Please keep the back of a servo's angle sensor from touching the wires and circuit board under it. Datum: the sensor's axis at its flat back face, −y toward its terminals. The back is 9.2 mm across, cut off 4.1 mm toward −y. In its middle is a recess 3.0 mm across where a brass rivet turns, 0.16 mm below the face. Three soldered tags stand at y −2.8, x −1.8, 0 and 1.8, each 1.0 mm wide and 1.0 mm long. Fixed pillars stand with their inner faces at x ±3.66, from y −1.1 to 1.1. The board lies 4.9 mm away. There is no load; the air may be damp. Volume: 200,000 a year.

Self-adhesive foam sheet insulates, gives way to a wire that presses on it, and needs no fastening. It is die cut from the roll.

The pad is 7.0 x 5.0 mm and sits 0.8 mm off the axis, away from the terminals. That leaves 0.16 mm to each pillar and 1.0 mm to the tags for solder. It covers the rivet's recess fully and sticks to the plastic round it, so the rivet can turn behind it.

Corners of 1.5 mm radius keep the outline inside the round back. At 1.0 mm thick it stands as far out as the tags.

The part in CadQuery (millimetres):

```python
"""Insulating pad, from the middle of its outer face; the sensor's axis is at y -0.8, its back face at z 1.0."""

import cadquery as cq

pad_w = 7.0
pad_l = 5.0
pad_t = 1.0
pad_r = 1.5

result = (
    cq.Workplane("XY")
    .rect(pad_w, pad_l)
    .extrude(pad_t)
    .edges("|Z")
    .fillet(pad_r)
)
```
